On the side of an exhibition satellite, two small brackets each carry a flat, button-like antenna that faces outward. Design the antenna.

- Its seat is a flat face 22 mm wide and 30 mm long. A blind hole, 5.3 mm in diameter and 3.6 mm deep, lies on the face's centre line, 11 mm from one end.
- It may overhang the face.
- A folded solar wing passes close by in transport, so nothing may stand more than 10 mm above the seat.
- It should read as a round antenna, not as a screw head or a plain cap.
- No load but dusting; pale paint; dry hall. The shop needs 12 a year.

Low and round, this is a lathe part: turned from aluminium bar in one chucking, with its peg, and then painted. A print would need sanding to get the same flat, sharp-edged face.

The base disc is 30 mm across and 3 mm thick. It overhangs the 22 mm seat by 4 mm on each side, so the bracket recedes behind it and the antenna is what one sees. A second step, 18 mm across at its root and 16 mm at its top, rises another 3 mm. Its sloping side catches the light and separates the two steps under one colour of paint. At 6 mm in all, the antenna leaves 4 mm of the allowed height unused.

The peg is 5 mm in diameter and 2.8 mm long. It ends 0.8 mm above the bottom of the hole, which leaves room for surplus adhesive, so the disc always seats on its face. A small chamfer starts it in the hole.

The model, in build123d:

```python
"""Patch antenna."""

from build123d import *

STUB_D = 5
STUB_L = 2.8
PATCH_D, PATCH_T, PATCH_BOSS_D, PATCH_BOSS_T = 30, 3, 18, 3
EDGE = 0.3


def turned(*profile):
    """A piece turned about z from its (radius, z) corners."""
    with BuildPart() as piece:
        with BuildSketch(Plane.XZ):
            Polygon(*profile, align=None)
        revolve(axis=Axis.Z)
    return piece.part


def peg(diameter, length):
    """Corners of a chamfered peg under z = 0, from the axis outward."""
    return [(0, -length), (diameter / 2 - EDGE, -length), (diameter / 2, EDGE - length), (diameter / 2, 0)]


PATCH_OUTSIDE = peg(STUB_D, STUB_L) + [
    (PATCH_D / 2, 0), (PATCH_D / 2, PATCH_T), (PATCH_BOSS_D / 2, PATCH_T), (PATCH_BOSS_D / 2 - 1, PATCH_T + PATCH_BOSS_T), (0, PATCH_T + PATCH_BOSS_T)]

result = turned(*PATCH_OUTSIDE)
```
